This is the root member of a show dinosaur's neck: it rocks on a cross shaft and carries the head.

- Datum: the shaft's axis, x forward along the member. The shaft is 25 mm and passes through crosswise.
- On top stands the head's post, a 50 mm square tube from x = 130 to 180.
- A 12 mm plate stands on edge along the middle of the top, from x = -20 to 50. Balance springs load it with 140 N m in its own plane.
- A 12 mm drive lever lies on the right side, round the shaft. Two 8 mm hoops end on top near x = 55 and underneath near x = 71.
- All are welded on.
- With the head jammed, the drive gives 525 N m.
- Behind, a plate square to the body stands 36.5 mm from the axis. The member swings from 18° below the body's line to 2° above it.
- 30 a year.

Square tube gives flat faces for the post, the lever and the spring plate, and needs only a saw and a drill. A 50 mm section matches the post's foot. Length is 205 mm: 180 ahead of the axis, flush with the post, and 25 behind it. At the lowest pose the rear corner reaches 31.5 mm back, 5 mm short of the plate.

Overall bending is mild: 525,000 / 10,800 = 49 MPa at the shaft's holes. The wall is settled by the spring plate, which pulls on the middle of the top wall. Its 140 N m acts as about 3 kN on each half of the 70 mm foot. Taken as a strip held at both edges, a 5 mm wall sees roughly 100 MPa on average and up to twice that at the foot's ends; a 3 mm wall would average about 310 MPa and pass the yield of S355 at the ends.

The shaft's 25 mm hole goes through both sides. On the left the shaft is welded to the wall; on the right the lever covers the hole's rim, so there the shaft is welded to the lever's outer face.

The model, in build123d:

```python
"""Neck beam. The origin is the middle of its rear end; the shaft's axis lies at x = 25."""

import math
from collections import namedtuple
from build123d import *

NECK_RUN = 240
Tube = namedtuple("Tube", "size wall length start end holes", defaults=(0, 0, ()))  # square tube along x, with bevelled ends
Bore = namedtuple("Bore", "x y d axis tapped", defaults=(False,))  # through both walls, or tapped in the top one
Block = namedtuple("Block", "bore height length width foot span hole boss ring_d ring_from ring_to screw")
UCP205 = Block(25, 36.5, 140, 38, 15, 105, 13, 35, 34, -14.3, 19.8, 10)
NECK_TUBE = 50
SHELF_BACK = 60
NECK_BEAM = Tube(NECK_TUBE, 5, NECK_RUN - SHELF_BACK + NECK_TUBE / 2, holes=[Bore(NECK_TUBE / 2, 0, UCP205.bore, "y")])
tube = NECK_BEAM

half, radius = tube.size / 2, 1.5 * tube.wall
start, end = (half * math.tan(math.radians(bevel)) for bevel in (tube.start, tube.end))
with BuildPart() as part:
    with BuildSketch(Plane.YZ.offset(-tube.size)):
        RectangleRounded(tube.size, tube.size, radius)
        RectangleRounded(tube.size - 2 * tube.wall, tube.size - 2 * tube.wall, radius - tube.wall, mode=Mode.SUBTRACT)
    extrude(amount=tube.length + 2 * tube.size)
    with BuildSketch(Plane.XZ):
        Polygon((-2 * start, -tube.size), (tube.length - 2 * end, -tube.size), (tube.length + 2 * end, tube.size), (2 * start, tube.size), align=None)
    extrude(amount=tube.size, both=True, mode=Mode.INTERSECT)
    for hole in tube.holes:
        with Locations((hole.x, hole.y, half * hole.tapped)):
            Cylinder(hole.d / 2, tube.size if hole.tapped else 2 * tube.size, rotation=(90 * (hole.axis == "y"), 0, 0), mode=Mode.SUBTRACT)

result = part.part
```
